A 4 mm glass pane stands with its rear edge in a groove of a wooden back, 6.8 mm wide and 7.5 mm deep, in a cabinet 1,750 mm high inside. Design the piece that cushions this edge and hides the raw groove; with two panes a cabinet, 6,000 are needed a year. Taking the pane's rear edge as datum, the glass should enter the groove by about 6 mm. Glass shelves pass 2 mm beside the pane, with their rear corners 11.3 to 13.3 mm in front of the datum, and these must not knock against it when a shelf shifts sideways. Trims on the pane's other edges begin 16.5 mm in front of the datum. The piece is pushed on by hand, must stay on while the pane is handled, and is seen indoors beside black fittings.

A constant section over the whole height points to an extrusion: black PVC, sawn to 1,748, which leaves 2 of play in the height.

It is a U with a 1.2 wall, 6.4 wide over 4 mm glass, so it slides into the 6.8 groove. The 1.2 web lies behind the glass edge, and 6.3 of glass then enters the 7.5 groove.

The lips reach 15.8 along the pane. That is past the shelf corners at 13.3 and short of the trims at 16.5. A shelf that shifts sideways meets PVC after 2 - 1.2 = 0.8 and does not reach the glass there.

Each lip leans in by 0.3, so the free mouth is 3.4 and pinches the pane without glue. The outer corners and lip ends are rounded to 0.5.

The model, in CadQuery:

```python
"""Long channel."""

import cadquery as cq

GLASS_T = 4
CHANNEL_WALL = 1.2
CHANNEL_PINCH = 0.3
CHANNEL_R = 0.5
LONG_CHANNEL_H, LONG_CHANNEL = 17, 1748  # it reaches past the shelves' rear corners and is their side buffer
height = LONG_CHANNEL_H
length = LONG_CHANNEL

inner, outer, lip = GLASS_T / 2, GLASS_T / 2 + CHANNEL_WALL, height - CHANNEL_WALL
half = [(inner, 0), (inner - CHANNEL_PINCH, lip), (outer - CHANNEL_PINCH, lip), (outer, -CHANNEL_WALL)]

result = (
    cq.Workplane("XY")
    .polyline([(-x, y) for x, y in half] + half[::-1])
    .close()
    .extrude(length / 2, both=True)
    .edges("|Z")
    .filter(lambda e: abs(e.Center().y) > CHANNEL_R)
    .fillet(CHANNEL_R)
)
```
